Where a chest's shelf meets the divider above it, a black fitting backs up the glued joint on the front. Heights are from the shelf's lower edge, widths from the chest's midline, in mm.
- Shelf: cedar, front edge from 0 to 20.
- Divider: cedar, 20 wide, let 4 into the shelf and so from 16 upward, flush with the shelf.
- Small drawers: their openings start at height 20, 10 either side of the midline. The fronts must slide out freely.
- Lock plate on the drawer below: its tip rises to 3 on the midline and stands only 1 off the shelf, so nothing may lie behind it.
- The shelf's load may pull down on the divider with 60 N.
- Needed: 150 a year, for indoor use.

Shelf and divider are flush, so this can be a flat T, laser cut from 1.21 mm DC01 steel, tumbled and blackened, with no bend.

The lock plate fixes its lower edge. The sheet is thicker than the 1 mm gap behind the plate's tip, so the strap starts at 4.5, which is 1.5 above the tip. The bar is 14 high and 95 long and ends at 18.5, just inside the shelf's edge. The stem rises 54 mm from the strap's lower edge. At 13 wide it leaves 3.5 mm of divider bare on each side for the drawers.

Four dome nails go into the shelf and two into the divider. If the glue let go, the stem's two nails would take 30 N each, and 60 N over the stem at a nail hole is under 5 MPa. The corners are rounded to 3 mm.

The model, in CadQuery:

```python
"""Middle strap. y = 0 is its own lower edge, 4.5 above the shelf's."""

import cadquery as cq

SHEET = 1.21
CORNER = 3
NAIL_HOLE = 1.8
NARROW = 14
STEM = 13
BAR = 95
BAR_NAILS = (-41, -14, 14, 41)
STEM_NAILS = [(0, 29), (0, 49)]
FOOT = 54


def strap(width, reach):
    """A flat strap with rounded corners, standing on the x axis."""
    return (
        cq.Workplane("XY")
        .box(width, reach, SHEET, centered=(True, False, False))
        .edges("|Z")
        .fillet(CORNER)
    )


tee = (
    strap(BAR, NARROW)
    .union(strap(STEM, FOOT))
    .faces(">Z")
    .workplane(origin=(0, 0, 0))
    .pushPoints([(u, NARROW / 2) for u in BAR_NAILS] + STEM_NAILS)
    .hole(NAIL_HOLE)
)

result = tee
```
